In a robot's forearm joint, four cables in a 12 mm bundle run lengthwise through a hollow steel spindle, round a fixed central pipe 45 mm in diameter. The spindle turns 400° in all and would chafe them. Design a fixed sleeve that keeps them off it.

Measure from the rear face of the fixed aluminium plate that will carry the sleeve. The plate's bore is 90 mm for the first 2 mm, then 100 mm up to 12 mm. A shaft seal fills the 100 mm bore from 5 to 12 mm. The spindle starts at 7 mm with a 77 mm bore, which continues into the forearm and opens into the motor bay at about 119 mm. The cables enter from the rear, sweeping in from one side, and twist as the joint turns. There may be traces of grease. 1,500 a year.

The sleeve has to fit between a 77 mm bore that turns and a 12 mm bundle that lies on a 45 mm pipe. An outside diameter of 76 mm leaves 0.5 mm all round to the spindle. A 73 mm bore leaves 14 mm beside the pipe, so the bundle can roll and twist freely. That makes the wall 1.5 mm.

Acetal suits this: it slides well against cable jackets, shrugs off grease and turns cleanly from tube at this wall.

No screws are needed. A 90.1 mm rim presses into the plate's 90 mm mouth. Behind it a 99.6 mm collar, 3 mm thick, lies between the plate's step and the seal, so the sleeve can't creep either way.

The cables bend over the rear mouth, so its edge has a 6 mm radius. The front edge has 1 mm. At 121 mm long, the sleeve ends just inside the bay, past the last turning edge.

The model, in OpenSCAD:

```openscad
// J4 cable liner: the fixed sleeve in the forearm joint. z points forward along the joint's axis, and the plate's rear face lies at z = 102.

$fn = 180;

J4_PLATE_X = 106;
SPINDLE_TAIL = 80;
J4_REAR_SEAL = [SPINDLE_TAIL, 100, 7];
// it stands still, so that the wrist's cables touch nothing that turns
LINER_D = 76;
LINER_BORE = 73;
LINER_MOUTH = 90;
LINER_END = 223;

MOUTH_R = 6;  // rounding of the bore's rear edge
END_R = 1;    // rounding of the bore's front edge

// Points of an arc about centre, from angle a0 to a1.
function arc(centre, r, a0, a1, steps = 24) =
    [for (i = [0 : steps]) let (a = a0 + (a1 - a0) * i / steps) centre + r * [cos(a), sin(a)]];

// The half section (r, z) of a round piece from its steps [diameter, from, to].
function section(steps) =
    [for (s = steps) for (z = [s[1], s[2]]) [s[0] / 2, z]];

LINER = concat(
    arc([LINER_BORE / 2 + MOUTH_R, J4_PLATE_X - 4 + MOUTH_R], MOUTH_R, 180, 270),
    section([
        [LINER_MOUTH + 0.1, J4_PLATE_X - 4, J4_PLATE_X - 2],
        [J4_REAR_SEAL[1] - 0.4, J4_PLATE_X - 2, J4_PLATE_X + 1],
        [LINER_D, J4_PLATE_X + 1, LINER_END]
    ]),
    arc([LINER_BORE / 2 + END_R, LINER_END - END_R], END_R, 90, 180)
);

rotate_extrude()
    polygon(LINER);
```
